A robot's forearm rolls both ways and must stop at 173° each way, on one stop. A fixed steel blade strikes your part, which slides in the forearm against rubber.

Radii are from the roll axis, heights from the pocket's floor:
- Pocket: radius 46 to 66, 75 long, open at height 20.
- Rubber buffers, 12 high, fill both its ends to within 16 mm of the middle.
- Blade: radius 49 to 63, radial flanks 3.5° each side of its middle, tip at height 13.5. It stands opposite the pocket at 0°.
- Groove in which the blade runs: radius 48 to 64, floor at height 12.
- Inward slot: to radius 40.5, floor at height 12, reaching 18 mm each side of the middle.
- Roll hub: covers everything inside radius 46, at height 20.

A crash gives 5 kN and 11 mm of slide. The part must stay in without screws. 300 a year, in light grease.

The blade takes 3.5° to each side, so a tooth of 3.5° to each side, centred in the pocket, is met at 180 - 7 = 173° both ways. Its flanks are radial like the blade's and first meet them flat. After 11 mm of slide the blade has turned 10° further, and the 5 kN bears on an edge; C45 may bruise there, which must be tested.

The tooth stands on a foot 32 long, 19.6 wide and 12 high. It fills the gap between the buffers, presses on their full height and has 0.4 mm of play across the pocket.

To keep the part in, the tooth runs inward to radius 41 as a heel, 5 mm under the roll hub. The whole part is 19.8 high, so 0.2 is left there. The heel's underside is at 13, 1 mm above the slot's floor, so only the foot bears. At 11 mm of slide the heel still clears the slot's end.

It is milled from a sawn block in two set-ups.

The model, in OpenSCAD:

```openscad
// Roll stop, the dog that the blade meets. The origin is on the pocket's floor, in its middle at radius 56; the roll axis is at x = 56, parallel to z.

$fn = 96;

eps = 0.01;

ROLL_STOP_AT = 56;  // radius
ROLL_TRACK = [16, 8];  // the groove's width and depth
ROLL_TOOTH = [14, 3.5];  // width and half angle of blade and dog
DOG_FOOT = [32, 12];  // long and thick
DOG_POCKET = [20, 5];  // wide and corner
DOG_PLAY = 0.4;
DOG_HEEL = [8, 1];

DOG_HIGH = DOG_FOOT[1] + ROLL_TRACK[1] - DOG_PLAY / 2;

module block(x0, x1, y0, y1, z0, z1) {
    translate([x0, y0, z0]) cube([x1 - x0, y1 - y0, z1 - z0]);
}

module sector(inner, outer, half_angle, middle, steps = 16) {
    function spot(r, a) = [r * cos(middle + a), r * sin(middle + a)];
    polygon(concat(
        [for (i = [0 : steps]) spot(outer, half_angle * (2 * i / steps - 1))],
        [spot(inner, half_angle), spot(inner, -half_angle)]
    ));
}

// The section of the roll stop's blade and dog, about the roll axis: their flanks are radial, and so meet flat.
module stop_tooth(middle, heel = 0) {
    wide = ROLL_TOOTH[0];
    half_angle = ROLL_TOOTH[1];
    sector(ROLL_STOP_AT - wide / 2 - heel, ROLL_STOP_AT + wide / 2, half_angle, middle);
}

module dog_foot_face() {
    centred(DOG_POCKET[0] - DOG_PLAY, DOG_FOOT[0], 1);
}

module dog_tooth_face() {
    translate([ROLL_STOP_AT, 0]) stop_tooth(180, DOG_HEEL[0]);
}

module centred(wide, high, r) {
    offset(r = r) square([wide - 2 * r, high - 2 * r], center = true);
}

difference() {
    union() {
        linear_extrude(DOG_FOOT[1]) dog_foot_face();
        linear_extrude(DOG_HIGH) dog_tooth_face();
    }
    block((DOG_POCKET[0] - DOG_PLAY) / 2, 30, -10, 10, -eps, DOG_FOOT[1] + DOG_HEEL[1]);
}
```
